Before sowing, ten cones press hollows into a row of tray cells. They hang from one bar under an air cylinder.

Requirements, from the middle of the bar:
- Ten cones, 16 mm in diameter, in a straight row at 26 mm pitch. Each has an M5 thread in its top.
- Above lies the cylinder's slide plate, 66 x 20 mm, flat on the bar, with M4 threads 26 mm to each side.
- To suit other row spacings, the bar must be adjustable by 9 mm forward and 13 mm back under that plate.
- The cylinder pushes with 221 N, shared by the cones. The outer cones may lag by 0.2 mm.
- The bar moves down and up 25 mm in 0.16 s, so it should be light.
- Tray guides leave 282 mm of width.
- Wet substrate. 120 a year.

I saw the bar from 40 x 10 mm flat 6061 aluminium, 254 mm long, which is 10 mm beyond the last cone's axis at each end.

The slide plate must lie flat and slide over the cones' screws. Ten countersunk holes for M5 therefore sink the heads into the top face. Between them, 26 mm to each side, run two slots 4.5 mm wide for the M4 screws, with 22 mm of travel: 9 forward and 13 back. They keep 5 mm from the countersinks and 4.7 mm from the bar's edge.

Each cone carries 22 N. The four beyond the slide plate on each side bend the bar's end by about 0.03 mm, well inside 0.2 mm. The stress is highest at the slots, which run across the bar and leave 13.5 mm of its width: some 20 MPa even if the slide plate lends no support there, which is little for 6061. Holes and slots are all cut from one side in one clamping. The bar is anodised against the wet.

CAD program (build123d, mm):

```python
"""Dibbler bar."""

from collections import namedtuple
from build123d import *

ROWS, CELL = 10, 26
NOZZLES_X = [(k - (ROWS - 1) / 2) * CELL for k in range(ROWS)]
ROW_SETTING = (-9, 13)  # forward and back, to a whole number of rows of trays with 72, 105 or 128 cells
DIBBLE_BAR, DIBBLE_SCREWS = (254, 40, 10), 52
UP = Vector(0, 0, 1)
DOWN = -UP
STANDING = (Align.CENTER, Align.CENTER, Align.MIN)
CLEARANCE = {3: 3.4, 4: 4.5, 5: 5.5, 6: 6.6, 8: 9, 12: 13.5}
SINK = {4: 9.2, 5: 11.4}  # for ISO 10642 heads
POINT = 0.3  # length of a drill's point, in diameters
Bore = namedtuple("Bore", "at along d depth tap tap_depth sink reamed", defaults=(0, 0, 0, False))


def clear(at, along, size, wall, sunk=False):
    """A clearance hole for that screw."""
    return Bore(at, along, CLEARANCE[size], wall + 1, sink=SINK[size] if sunk else 0)


def drill(holes):
    """Cuts a table of holes from the part that is being built."""
    for hole in holes:
        with Locations(Plane(hole.at, z_dir=hole.along)):
            if hole.tap:
                Cylinder(hole.tap / 2, hole.tap_depth, align=STANDING, mode=Mode.SUBTRACT)
            Cylinder(hole.d / 2, hole.depth, align=STANDING, mode=Mode.SUBTRACT)
            with Locations((0, 0, hole.depth)):
                Cone(hole.d / 2, 0, POINT * hole.d, align=STANDING, mode=Mode.SUBTRACT)
            if hole.sink:
                Cone(hole.sink / 2, 0, hole.sink / 2, align=STANDING, mode=Mode.SUBTRACT)


def setting_slot(x, start, end, width):
    with BuildSketch() as slot:
        with Locations((x, (start + end) / 2)):
            SlotCenterToCenter(end - start, width, rotation=90)
    return slot.sketch


def dibbler_bar_slots():
    return [setting_slot(side * DIBBLE_SCREWS / 2, -ROW_SETTING[1], -ROW_SETTING[0], CLEARANCE[4]) for side in (-1, 1)]


DIBBLE_BAR_HOLES = [clear((x, 0, DIBBLE_BAR[2]), DOWN, 5, DIBBLE_BAR[2], sunk=True) for x in NOZZLES_X]

with BuildPart() as bar:
    Box(*DIBBLE_BAR, align=STANDING)
    for slot in dibbler_bar_slots():
        extrude(slot, amount=DIBBLE_BAR[2], mode=Mode.SUBTRACT)
    drill(DIBBLE_BAR_HOLES)

result = bar.part
```
